This is the rear half of a toy robot's ball-shaped eye. It closes over a stalk and must hold the front half on for good, with nothing showing from the front.

The seam is z 0, with z forward. The front half is a 14.7 mm ball with a 5.9 mm central boss that ends at the seam. The boss has a 3.3 mm hole, which widens to 4.15 mm behind a step at z 3.05 and is open to z 4.2, where a label covers it later.

The stalk lies in a notch in the front half, from z 0 to 2.6. It ends in a paddle 1.8 mm thick along the stalk and 5.4 mm wide, centred 3.9 mm from the eye's middle, with its back face on the seam. In front of it, the front half's inner face is at z 2.7. Keep the paddle from rattling or pulling out. The stalk itself is good for about 3 N. We need 200,000 a year.

A snap joint suits a part that is closed once, so this half carries a split peg and needs no glue or screw. It is an ABS half ball of 14.7 mm with a 1.2 mm wall.

The peg is 3.26 mm across, with a 1.1 mm slot. Two barbs stand out 0.35 mm; they have a 30° lead and spring out 0.1 mm past the step at z 3.05. The tip ends at z 4.1, just under the label. Below the seam the peg thickens to 4.1 mm. The slot runs back to z -4.5, inside the ball, so the legs are over 7 mm long. Each bends in by 0.33 mm as it goes through, and is strained most at the seam, where it thickens: about 1.5 %, which ABS bears once.

A ring rib, 7.8 mm across its middle and 1 mm thick, comes up to the seam right behind the paddle and closes it in. With flat backs to the barbs and a flat end to the ring, the eye rattles: the barbs leave the halves 0.1 mm loose, and the paddle has another 0.1 mm in front of it. So the back of each barb slopes 25°, from 0.1 mm past the step at its outer edge down toward the seam at the neck. Over 0.35 mm that is 0.16 mm, more than the 0.1 mm to be taken up, so each leg comes to rest on the step's edge still bent in by about 0.1 mm, and wedges the seam shut. The legs press out with about 1 N each, which holds 2 / tan 25° = 4 N even without friction, against the stalk's 3 N. Friction adds far more: a 25° slope doesn't slip at all from 0.47 up, and ABS on ABS has about 0.6.

The ring ends in a sharp crest 0.15 mm past the seam. The halves are pressed on past the click until the seam closes, so that the crest crushes by 0.05 mm on the paddle and leaves it no play.

The mould parts at the seam. The core forms the rib and slot, and two small slides form the neck behind the barbs. The slides draw out over the ring, so its crest has a 4 mm gap on either side to let them pass. The paddle is wider than the gap, so it meets the crest however this half is turned.

The model, in CadQuery:

```python
"""Eye back."""

from math import radians, tan
import cadquery as cq

WALL = 1.2
DRAFT = 1
PLAY = 0.1
SNAP_SLOT, SNAP_PLAY, BARB_LAND, BARB_LEAD = 1.1, 0.04, 0.15, 0.8  # split pegs
BARB_L = PLAY + BARB_LAND + BARB_LEAD
BARB_SLOPE = 25  # of the barbs' backs, in degrees
RIB = 1
CREST, CREST_GAP = 0.15, 4  # the ring rib's crest, and its gaps for the mould's slides
EYE_D = 14.7
EYE_FLAT = 4.2
PADDLE_Y = 3.9
EYE_HOLE = 3.3
EYE_BARB = 0.35
EYE_PEG_ROOT = -4.5
EYE_CATCH = EYE_FLAT - BARB_L - 0.1


def turned(points):
    """A solid turned about z from its profile's (radius, z) points."""
    return cq.Workplane("XZ").polyline(points).close().revolve(360, (0, 0), (0, 1))


def snap_peg(body, hole, root, catch, barb):
    """Add a split peg up along z, whose two barbs have a 30 degree lead and spring out just behind a step at catch. Their backs slope, and wedge on the step's edge."""
    r = (hole - SNAP_PLAY) / 2
    back, crest, tip = (catch + length for length in (PLAY, PLAY + BARB_LAND, BARB_L))
    neck = cq.Workplane("XY", origin=(0, 0, root)).circle(r).extrude(back - root)
    head = turned([
        (0, back - 2 * barb * tan(radians(BARB_SLOPE))),  # starts inside the neck
        (r - 2 * barb, back - 2 * barb * tan(radians(BARB_SLOPE))),
        (r, back),
        (r, crest),
        (r - (tip - crest) * tan(radians(30)), tip),
        (0, tip),
    ])
    slot = (
        cq.Workplane(cq.Plane(origin=(0, 0, tip), xDir=(1, 0, 0), normal=(0, 0, -1)))
        .rect(SNAP_SLOT, hole + 1.6)
        .extrude(tip - root, taper=0.5)
    )
    return (
        body.union(neck)
        .union(head.translate((barb, 0, 0)))
        .union(head.translate((-barb, 0, 0)))
        .cut(slot)
    )


EYE_R = EYE_D / 2
EYE_ROOM = EYE_R - WALL
SPREAD = EYE_R * tan(radians(DRAFT))

eye = (
    cq.Workplane("XY")
    .sphere(EYE_R, angle1=-90, angle2=0)
    .cut(cq.Workplane("XY").sphere(EYE_ROOM))
)

# Ring rib behind the paddle, and the split peg
rib = turned([
    (PADDLE_Y - RIB / 2, 0),
    (PADDLE_Y + RIB / 2, 0),
    (PADDLE_Y + RIB / 2 + SPREAD, -EYE_R),
    (PADDLE_Y - RIB / 2 - SPREAD, -EYE_R),
])
# The rib's crest crushes on the paddle; the mould's slides draw out through its gaps
crest = turned([(PADDLE_Y - CREST / 2, 0), (PADDLE_Y + CREST / 2, 0), (PADDLE_Y, CREST)]).cut(
    cq.Workplane("XY").box(EYE_D, CREST_GAP, 4 * CREST)
)
post_r = EYE_HOLE / 2 + EYE_BARB + 0.05
post = turned([(0, 0), (post_r, 0), (post_r + SPREAD, -EYE_R), (0, -EYE_R)])
inside = rib.union(crest).union(post).intersect(cq.Workplane("XY").sphere(EYE_R - WALL / 2))

eye = snap_peg(eye.union(inside), EYE_HOLE, EYE_PEG_ROOT, EYE_CATCH, EYE_BARB)

result = eye
```
